- Carries the drive sprocket of a small tracked machine on its gearmotor's shaft.
- Datum: the shaft's shoulder, 30 mm in diameter.
- Outboard of it the shaft is 25 mm in diameter and 35 mm long. It has an 8 × 7 × 28 mm key, from 3 to 31 mm, whose top is 15.5 mm from the centre.
- An M10 bolt in the shaft's end draws up a washer 40 mm in diameter, which must clamp the hub against the shoulder.
- The sprocket is a 15.88 mm steel plate with a 44.4 mm bore, to be joined permanently. Its mid-plane must lie 22 mm from the shoulder. Holes in it begin 43 mm from the centre.
- Torque: 90 N m in a stall, both ways.
- Mud, water and grit.
- Quantity: 1,200 yearly.

The hub has to set the sprocket's position, pass 90 N m through the key and be clamped endwise. It is turned from S235 bar, which welds well to the sprocket plate.

A 50 mm collar, 14.06 mm long, stops the sprocket so that its middle lies at 22 mm. The 44 mm seat runs on to 36 mm. That leaves 6 mm beyond the plate for the outer weld, and puts the hub's end 1 mm past the shaft's, so the washer clamps the hub and not the shaft.

The keyway is 8 mm wide and reaches 15.8 mm from the centre, which clears the key's top and leaves 5.7 mm of wall at its corners. The key pushes with 90 / 0.0125 = 7,200 N on about 60 mm², or 120 MPa, half of S235's yield.

The 25.03 mm bore is reamed and the keyway broached after welding, because weld heat would pull a finished bore out of size.

CAD program (build123d, mm):

```python
"""Sprocket hub."""

from math import radians, sin, tan
from build123d import *

T_SPROCKET = 15.88
TRACK_Y = 390
SHAFT_D = 25
KEY_W = 8
KEYWAY_TO = 15.8
HUB_BORE = SHAFT_D + 0.03
SPROCKET_HUB_Y, SPROCKET_HUB_L, SPROCKET_HUB_D, SPROCKET_SEAT_D = 368, 36, 50, 44
SPROCKET_SHOULDER = TRACK_Y - T_SPROCKET / 2 - SPROCKET_HUB_Y
UP = (Align.CENTER, Align.CENTER, Align.MIN)


def outline(*corners):
    """A face from its corners, (x, y) or (x, y, radius)."""
    turns, edges = [], []
    for before, corner, after in zip(corners[-1:] + corners[:-1], corners, corners[1:] + corners[:1]):
        p, r = Vector(*corner[:2]), corner[2] if len(corner) > 2 else 0
        u, v = (Vector(*before[:2]) - p).normalized(), (Vector(*after[:2]) - p).normalized()
        half = radians(u.get_angle(v)) / 2
        turns.append([p + u * r / tan(half), p + (u + v).normalized() * (r / sin(half) - r), p + v * r / tan(half)] if r else [p])
    for turn, following in zip(turns, turns[1:] + turns[:1]):
        if len(turn) == 3:
            edges.append(Edge.make_three_point_arc(*turn))
        if (turn[-1] - following[0]).length > 1e-6:
            edges.append(Edge.make_line(turn[-1], following[0]))
    return Face(Wire(edges))


def turned(*corners):
    """A solid of revolution about z from its half section (radius, z)."""
    return Solid.revolve(Plane.XZ * outline(*corners), 360, Axis.Z)


def cut_keyed_bore(start, end):
    """A chamfered bore with its keyway toward +x, in the part that is open."""
    r = HUB_BORE / 2
    add(turned((0, start), (r + 0.5, start), (r, start + 0.5), (r, end - 0.5), (r + 0.5, end), (0, end)), mode=Mode.SUBTRACT)
    add(Solid.make_box(KEYWAY_TO, KEY_W, end - start, Plane((0, -KEY_W / 2, start))), mode=Mode.SUBTRACT)


with BuildPart() as hub:
    Cylinder(SPROCKET_HUB_D / 2, SPROCKET_SHOULDER, align=UP)
    Cylinder(SPROCKET_SEAT_D / 2, SPROCKET_HUB_L, align=UP)
    chamfer(hub.edges().group_by(Axis.Z)[0] + hub.edges().group_by(Axis.Z)[-1], 0.8)
    cut_keyed_bore(0, SPROCKET_HUB_L)

result = hub.part
```
